Clinics exchange the hands of an arm prosthesis, so the nylon forearm needs an end that takes a standard hand.

- Forearm end: a tube, 50.2 mm inside and 56.2 mm outside.
- Hand: M12 × 1.5 stud, 10 mm long, with a 30 mm flange that tightens on a 12 × 18 mm shim. The shim is drawn 0.5 mm thick. Its thickness is matched to each hand, between 0.1 and 1.5 mm, so that the stud comes tight with its keyway in place; 0.1 mm turns it 24°.
- The hand's 4 mm pull rod runs through the stud into the forearm, so the middle must stay open.
- The stud has a keyway 2.6 mm wide. Its floor lies 4.2 mm from the axis, and it reaches 6 mm from the stud's free end. Use it to stop the hand unscrewing. With the stud tight and the forearm level, it faces the body, 15° below level.
- Loads: leaning on the hand gives 14 N m of bending at the wrist. Pressing on the palm's edge gives 5 N m of twist.
- The outside must stay smooth under a silicone glove.
- Keep it light; it hangs 300 mm from the elbow.
- 150 a year.

A 50 mm plug, 9 mm deep, fits the tube, and a 56 mm rim, 1.5 mm thick, bears on the tube's end. Four radial M3 screws hold it. Under 14 N m it tips about the rim, and the two far screws take about 150 N each.

The M12 × 1.5 thread runs through all 10.5 mm. An M4 set screw with a 2.5 mm dog point enters the keyway 6.5 mm from the wrist face. At 5 N m the point carries about 980 N, or 200 MPa in shear. A 4.5 mm clearance hole leads to its thread, so the screw sits below the surface.

It is turned from 6061-T6 and drilled in a jig. Three 12 mm holes save about 10 g. The fourth quarter stays solid for the set screw.

The part in build123d (millimetres):

```python
"""Wrist adapter. z = 0 is its end inside the forearm, and z points to the hand; with the forearm level, x points up and y toward the body."""

import math
from build123d import *

HAND_ROLL = -15
HANGING = (Align.CENTER, Align.CENTER, Align.MAX)


def polar(radius, angle, about=(0, 0)):
    return about[0] + radius * math.cos(math.radians(angle)), about[1] + radius * math.sin(math.radians(angle))


TAP_DRILL = {3: 2.5, 4: 3.3, 12: 10.5}
CLEAR = {3: 3.4, 4: 4.5}
TAP_RUN_OUT = 1.5
EDGE = 0.3
WRIST_SEAT, ADAPTER_BODY, ADAPTER_RIM = 50, 9, 1.5
ADAPTER = [(WRIST_SEAT, ADAPTER_BODY, 0.5), (56, ADAPTER_RIM)], [(12, ADAPTER_BODY + ADAPTER_RIM)]
ADAPTER_SCREWS, ADAPTER_SCREW_AT = [45 + 90 * k for k in range(4)], 6.5
ADAPTER_HOLES, ADAPTER_HOLE_ANGLES = (15.5, 12), (180, 270, 0)
SET_SCREW_ANGLE = 90 - HAND_ROLL
SET_SCREW_WAY = 9
RADIAL_THREAD = 6


def contour(steps, bore=False):
    """(radius, z) along steps of (diameter, length[, chamfer]). Corners are chamfered, except beside a groove and down a bore; a slight step is a taper."""
    points, z, sizes = [], 0, [step[0] for step in steps]
    groove = [0 < k < len(steps) - 1 and sizes[k - 1] > d < sizes[k + 1] for k, d in enumerate(sizes)]
    for k, (d, length, *edge) in enumerate(steps):
        ends = []
        for other, at, way in ((k - 1, z, 1), (k + 1, z + length, -1)):
            outer = not 0 <= other < len(steps)
            c = (edge or [EDGE])[0]
            if not outer and (bore or groove[other] or d <= sizes[other]):
                ends.append((d / 2, at))
            elif not outer and d - sizes[other] < 2.5 * c:
                ends.append((d / 2, at + way * 2 * c))
            else:
                ends += [(d / 2 + (c if bore else -c), at), (d / 2, at + way * c)][::way]
        points, z = points + ends, z + length
    return list(dict.fromkeys(points))


def section(outside, inside):
    """Half the section of a turned piece, about z."""
    outer = contour(outside)
    inner = contour(inside, bore=True) if inside else [(0, 0), (0, outer[-1][1])]
    return Face(Wire.make_polygon([(r, 0, z) for r, z in outer + inner[::-1]]))


def tapped(d, depth):
    """A blind tapped hole that goes down from z = 0, with the tap drill's run-out and point."""
    pilot, end = TAP_DRILL[d] / 2, -depth - TAP_RUN_OUT
    corners = [(0, 0.5), (d / 2, 0.5), (d / 2, -depth), (pilot, -depth), (pilot, end), (0, end - 0.6 * pilot)]
    return Solid.revolve(Face(Wire.make_polygon([(r, 0, z) for r, z in corners])), 360, Axis.Z)


def radial(angle, radius, z):
    return Rot(0, 0, angle) * Pos(radius, 0, z) * Rot(0, 90, 0)


ADAPTER_SCREW_Z = ADAPTER_BODY + ADAPTER_RIM - ADAPTER_SCREW_AT
SET_SCREW_MOUTH = radial(SET_SCREW_ANGLE, WRIST_SEAT / 2, ADAPTER_SCREW_Z)

with BuildPart() as adapter:
    revolve(section(*ADAPTER), Axis.Z)
    with Locations(*[polar(ADAPTER_HOLES[0], a) for a in ADAPTER_HOLE_ANGLES]):
        Hole(ADAPTER_HOLES[1] / 2)
    with Locations(SET_SCREW_MOUTH):
        Cylinder(2, WRIST_SEAT / 2, align=HANGING, mode=Mode.SUBTRACT)
        Cylinder(CLEAR[4] / 2, SET_SCREW_WAY, align=HANGING, mode=Mode.SUBTRACT)
    with Locations(*[radial(a, WRIST_SEAT / 2, ADAPTER_SCREW_Z) for a in ADAPTER_SCREWS]):
        add(tapped(3, RADIAL_THREAD), mode=Mode.SUBTRACT)

result = adapter.part
```
